Output side of a planetary joint: it turns the driven link and carries three planets. Lengths run in mm behind the output face; angles from a planet pin.

- Driven link: six M5 screws on a 40 circle, first at 30°; three 4 mm dowels on it, first at 60°.
- Front main bearing, 50 bore, fitted from the rear: 5.5 to 12.5. Its inner ring is 54.5 outside.
- Motor shaft bearing, 22 outside: 4 to 11, fitted from the front. The 10.4 mm sun gear passes behind it.
- Planet pins, 8.03 mm with a 0.8 mm lead-in, on a 34.2 circle: from 5.
- Planets, 26.6 across: with washers they need 12.7 to 28.9.
- Rear plate: from 28.9, with three 7 mm holes, reamed 1.4 deep and drilled to 2, on a 40 circle, first at 60°, for M4 bolts.
- Ring gear: 58 bore.

Peak: 170 N m, 3.3 kN a pin, half of it through the rear plate. 1,500 a year.

Half of each pin's load comes back from the rear plate, so three posts grow from the flange itself, between the planets. The piece is 7075-T6 bar, turned, then milled.

- **Posts:** what 28 mm rooms leave of a ring, with 0.7 mm round each planet. They stay within 49.4 mm, so the 50 mm bearing slides over them to its seat.
- **Spigots:** one on each post, 6.97 mm across, centres the rear plate. At peak it takes 1,657 × 17.1 / 20 = 1.4 kN, about 55 MPa in shear round the M4 thread.
- **Pin seats:** reamed 8 mm for a 0.03 mm press, with a flat floor as a stop. A 3 mm hole behind each lets the pin be pushed out.
- **Front face:** 53 mm across, clear of the bearing's seal. The M5 threads are 9 mm deep, and 1.3 mm of metal closes their drilled ends from the gear grease.

The model, in FreeCAD:

```python
"""Output flange."""

import math
import FreeCAD as App
import Part
from FreeCAD import Vector

EDGE = 0.3
THREAD_MOUTH = 0.15
DRILL_POINT, FLAT_DRILL, REAM_STOCK, REAM_RUN_OUT = 140, 180, 0.2, 0.6
PITCH = {2: 0.4, 2.5: 0.45, 4: 0.7, 5: 0.8}  # metric coarse threads
OUTPUT_BEARING, OUTPUT_BEARING_Z = (50, 65, 7, 54.5, 62), 5.5  # 6810-2RS
SHAFT_BEARING, SHAFT_BEARING_Z = (7, 22, 7, 11.2, 19.2), 4  # 627-2RS
SHAFT_PRESS = 0.01  # light, as warm aluminium tightens an inner ring; all four bearings have C3 clearance for their fits
RECESS_PRESS = 0.01  # about M6: the solid flange would pinch the small shaft bearing with more
PLANETS, PIN_CIRCLE = 3, 34.2
FLANGE_D = 53
OUTPUT_HOLES, OUTPUT_CIRCLE, OUTPUT_THREAD = 6, 40, 5
OUTPUT_DOWEL_D, PUSH_OUT_D = 4, 3
OUTPUT_DEPTH, OUTPUT_DOWEL_DEPTH = 9, 5
FLANGE_END_Z = 12.7
FLANGE_BORE = 19.5
POST_END_Z, POST_D, POST_INNER_D, PLANET_ROOM_D = 28.9, 49.4, 28, 28
OUTPUT_ANGLE, POST_ANGLE = 180 / OUTPUT_HOLES, 180 / PLANETS
SPIGOT_D, SPIGOT_H, SPIGOT_PLAY = 7, 1.4, 0.03  # one on each post centres the rear plate and takes its torque
BOLT_THREAD = 4
BOLT_DEPTH = 11
PIN_D = 8
PIN_Z = 5
BOSS_EDGE = 0.2


def broken(corners):
    """(diameter, z) points from (diameter, z[, chamfer]) corners."""
    points = []
    for k, (d, z, *size) in enumerate(corners):
        if not size:
            points.append((d, z))
        for d2, z2, *_ in (corners[k - 1], corners[(k + 1) % len(corners)]) if size else ():
            share = size[0] / math.hypot((d2 - d) / 2, z2 - z)
            points.append((d + (d2 - d) * share, z + (z2 - z) * share))
    return points


def turned(corners):
    """A turned piece from the corners of its half section."""
    points = [Vector(d / 2, 0, z) for d, z in broken(corners)]
    half = Part.Face(Part.makePolygon(points + points[:1]))
    return half.revolve(Vector(0, 0, 0), Vector(0, 0, 1), 360)


def cone(d, angle=DRILL_POINT):
    return d / 2 / math.tan(math.radians(angle / 2))


def blind_hole(d, depth, drill, drill_depth, mouth, point=DRILL_POINT):
    """A tapped or reamed hole from z = 0 toward +z, with its drill's point and a chamfered mouth."""
    return turned([(0, 0), (d + 2 * mouth, 0), (d, mouth), (d, depth), (drill, depth), (drill, drill_depth), (0, drill_depth + cone(drill, point))])


def tap_drill(d):
    return d - PITCH[d]


def tap_drill_depth(d, depth):
    return depth + 2 * PITCH[d]


def tapped(d, depth):
    return blind_hole(d, depth, tap_drill(d), tap_drill_depth(d, depth), THREAD_MOUTH)


def reamed(d, depth, mouth, point=DRILL_POINT):
    return blind_hole(d, depth, d - REAM_STOCK, depth + REAM_RUN_OUT, mouth, point)


def from_rear(hole, z):
    """The hole in a face that looks to the rear: it points to the front."""
    return hole.rotated(Vector(0, 0, 0), Vector(1, 0, 0), 180).translated(Vector(0, 0, z))


def around(shape, radius, count, start=0):
    """Copies of a shape, evenly spaced on a circle about the z axis."""
    angles = [math.radians(start + k * 360 / count) for k in range(count)]
    return [shape.translated(Vector(radius * math.cos(a), radius * math.sin(a), 0)) for a in angles]


SHAFT_SEAT_Z = SHAFT_BEARING_Z + SHAFT_BEARING[2]
RECESS_D = SHAFT_BEARING[1] - RECESS_PRESS
FLANGE_SEAT_D = OUTPUT_BEARING[0] + SHAFT_PRESS
PIN_SEAT_DEPTH = FLANGE_END_Z - PIN_Z - REAM_RUN_OUT


def make_posts():
    """The three posts: what the planets' rooms leave of a ring."""
    base, height = Vector(0, 0, FLANGE_END_Z), POST_END_Z - FLANGE_END_Z
    ring = Part.makeCylinder(POST_D / 2, height, base).cut(Part.makeCylinder(POST_INNER_D / 2, height, base))
    room = Part.makeCylinder(PLANET_ROOM_D / 2, height, base)
    return ring.cut(around(room, PIN_CIRCLE / 2, PLANETS))


flange = turned([
    (RECESS_D, 0, EDGE), (FLANGE_D, 0, EDGE), (FLANGE_D, OUTPUT_BEARING_Z), (FLANGE_SEAT_D, OUTPUT_BEARING_Z), (FLANGE_SEAT_D, FLANGE_END_Z - EDGE),
    (POST_D, FLANGE_END_Z), (FLANGE_BORE, FLANGE_END_Z), (FLANGE_BORE, SHAFT_SEAT_Z), (RECESS_D, SHAFT_SEAT_Z)])
flange = flange.fuse(make_posts()).removeSplitter()
spigot = Part.makeCylinder((SPIGOT_D - SPIGOT_PLAY) / 2, SPIGOT_H, Vector(0, 0, POST_END_Z))
flange = flange.fuse(around(spigot, OUTPUT_CIRCLE / 2, PLANETS, POST_ANGLE)).removeSplitter()
spigot_rims = [e for e in flange.Edges if e.CenterOfMass.z > POST_END_Z + SPIGOT_H - 0.01]
flange = flange.makeChamfer(BOSS_EDGE, spigot_rims)
# the driven link's six M5 screws and three 4 mm dowels
flange = flange.cut(around(tapped(OUTPUT_THREAD, OUTPUT_DEPTH), OUTPUT_CIRCLE / 2, OUTPUT_HOLES, OUTPUT_ANGLE))
flange = flange.cut(around(reamed(OUTPUT_DOWEL_D, OUTPUT_DOWEL_DEPTH, THREAD_MOUTH), OUTPUT_CIRCLE / 2, PLANETS, POST_ANGLE))
# seats of the planet pins, with holes to push them out
push_out = Part.makeCylinder(PUSH_OUT_D / 2, FLANGE_END_Z + 2, Vector(0, 0, -1))
flange = flange.cut(around(push_out, PIN_CIRCLE / 2, PLANETS))
pin_seat = from_rear(reamed(PIN_D, PIN_SEAT_DEPTH, EDGE, FLAT_DRILL), FLANGE_END_Z)
flange = flange.cut(around(pin_seat, PIN_CIRCLE / 2, PLANETS))
bolt_hole = from_rear(tapped(BOLT_THREAD, BOLT_DEPTH), POST_END_Z + SPIGOT_H)
flange = flange.cut(around(bolt_hole, OUTPUT_CIRCLE / 2, PLANETS, POST_ANGLE))

result = flange
Part.show(result)
```
